Between the metal fitting of a vacuum cup and its soft bellows sits a holder, which also stops the bellows when it closes. Measure down from the underside of the fitting's hexagon, 19 mm over corners. The fitting's spigot has a 12 mm pilot to 2.0, a 10 mm shank with a 10.6 rib at 4 to 5, a square-backed 10.8 barb at 6.5, and ends at 8.5. The bellows' bead, 15.8 inside, 1.3 thick and 2.5 high, must hang with its underside at 8.5 and come on by a straight push from below. Inside the bellows a cone rises as it closes; at 16.4 mm diameter it starts 13.2 down and must stop after 3.1 mm, with air still passing outward. Both joints are airtight at −60 kPa without glue and carry 15 N of pull, plus 7.5 N sideways 24.8 mm below the datum. The yearly need is 50,000.

Two snap joints without glue call for a material that stretches over a barb and still holds a shape, so I mould it in TPE of 87 Shore A.

The land of 9.8 mm widens by 10 % to pass the barb, then closes behind it on a square shoulder, with 0.1 of play. The rib bites 0.4 per side into the land and seals. The pilot's seat is 2.2 deep, so the hexagon lands on the top face first.

For the bellows I form a heel of 17.5 above a 20° lead-in, and a groove with a 16.4 root. The bead stays stretched by 4 % there, which seals, and rests on a 0.55 shoulder, which carries. The groove is 2.8 high so that the bead can spring in. The outer wall flares to 22 mm and hangs round the bead to keep it from tipping out.

The heel's flat end lies 10.1 below the datum and is the stop. Twelve channels, 1 mm wide, cross it and run up its flank for the air.

The model, in CadQuery:

```python
"""Support; z = 0 is the shoulder of its heel and z points up, so the underside of the fitting's hexagon lies at z = 8.5."""

from math import radians, tan
import cadquery as cq

CUP_H = 24.8  # rim to the top of the support
LIP_H = 6.4  # rim to the shoulder that the lip's bead rests on
BELLOWS_H = 9.9  # from there to the shoulder that the bellows' bead rests on
SUPPORT_H = CUP_H - LIP_H - BELLOWS_H
LEAD_IN, EDGE_R = 0.3, 0.2
SNAP_PLAY = 0.1  # lets a barb click in at the end of its tolerance
PILOT_D, PILOT_L, PILOT_ROOT_R = 12.0, 2.0, 0.4
BARB_AT = 6.5
BEAD_H = 2.5
BEAD_ROUND = 0.4
ROOT_D = 16.4  # the bead is stretched by 4 % onto this face, and seals there
OVERTRAVEL = 0.3  # room above the bead, so that it clears the heel and springs in unsqueezed
HEEL_D, HEEL_LAND, PAD_D = 17.5, 0.2, 16.5  # the barb under the groove, and its flat end
RAMP_ANGLE = 20  # lead-in of heel and bead, from the axis
SHROUD_Z, SHROUD_MOUTH_D, SHROUD_TOP_D = 1.0, 19.8, 19.2  # a wall hangs round the bead and keeps it from tipping out
CHANNEL_COUNT, CHANNEL_W, CHANNEL_H = 12, 1.0, 0.3  # part the heel's underside into cleats
GROOVE_H = BEAD_H + OVERTRAVEL
PAD_Z = -HEEL_LAND - (HEEL_D - PAD_D) / 2 / tan(radians(RAMP_ANGLE))
SUPPORT_TOP_D, SUPPORT_TAPER = 19.0, 6.5
SUPPORT_EDGE_D, SUPPORT_EDGE_Z, SUPPORT_EDGE_H = 22.0, 0.8, 0.2
FLARE_Z, FLARE_R = 3.1, 4.0
LAND_D = 9.8  # grips the shank and its rib
SUPPORT_BORE_D = 11.0
SEAT_L = PILOT_L + 2 * SNAP_PLAY  # deeper than the pilot, so that the hexagon seats


def slope(degrees):
    return tan(radians(degrees))


def half_section(*corners):
    """A half section in the XZ plane through corners (r, z) or (r, z, radius of its rounding)."""
    points = [c[:2] for c in corners]
    profile = cq.Sketch().polygon([*points, points[0]])
    for corner in corners:
        if len(corner) > 2:
            r, z, radius = corner
            profile = profile.vertices(cq.selectors.NearestToPointSelector((r, z, 0))).fillet(radius).reset()
    return cq.Workplane("XZ").placeSketch(profile)


def groove_corners():
    """The coupling's heel, groove and shroud, from below upward and outward."""
    return [(PAD_D / 2, PAD_Z, EDGE_R), (HEEL_D / 2, -HEEL_LAND), (HEEL_D / 2, 0), (ROOT_D / 2, 0), (ROOT_D / 2, GROOVE_H, LEAD_IN),
            (SHROUD_TOP_D / 2, GROOVE_H, BEAD_ROUND + EDGE_R), (SHROUD_MOUTH_D / 2, SHROUD_Z, EDGE_R)]


def channels():
    """The channels between the coupling's cleats; they run up the heel's flank, and vent the crest while the fold is shut."""
    floor, past, under = PAD_Z + CHANNEL_H, HEEL_D / 2 + EDGE_R, PAD_Z - CHANNEL_H
    channel = half_section(
        (LAND_D / 2, floor), (PAD_D / 2 - CHANNEL_H, floor), (past, -HEEL_LAND), (past, under), (LAND_D / 2, under)
    ).extrude(CHANNEL_W / 2, both=True).val()
    return cq.Workplane("XY").polarArray(0, 0, 360, CHANNEL_COUNT).eachpoint(lambda loc: channel.moved(loc))


flare = SUPPORT_TOP_D / 2 + (SUPPORT_H - FLARE_Z) * slope(SUPPORT_TAPER)
step, catch = SUPPORT_H - SEAT_L, SUPPORT_H - BARB_AT + SNAP_PLAY

# Flared cone, whose lower edge is the coupling's shroud
cone = half_section(
    (0, PAD_Z), *groove_corners(), (SUPPORT_EDGE_D / 2, SUPPORT_EDGE_Z), (SUPPORT_EDGE_D / 2, SUPPORT_EDGE_Z + SUPPORT_EDGE_H),
    (flare, FLARE_Z, FLARE_R), (SUPPORT_TOP_D / 2, SUPPORT_H), (0, SUPPORT_H)
).revolve(360, (0, 0, 0), (0, 1, 0))

# Bore: seat for the pilot, land for the shank, and a shoulder for the barb
bore = half_section(
    (0, SUPPORT_H), (PILOT_D / 2 + PILOT_ROOT_R, SUPPORT_H), (PILOT_D / 2, SUPPORT_H - PILOT_ROOT_R), (PILOT_D / 2, step),
    (LAND_D / 2 + LEAD_IN, step), (LAND_D / 2, step - 2 * LEAD_IN), (LAND_D / 2, catch), (SUPPORT_BORE_D / 2, catch), (SUPPORT_BORE_D / 2, PAD_Z),
    (0, PAD_Z)
).revolve(360, (0, 0, 0), (0, 1, 0))

result = cone.cut(bore).cut(channels())
```
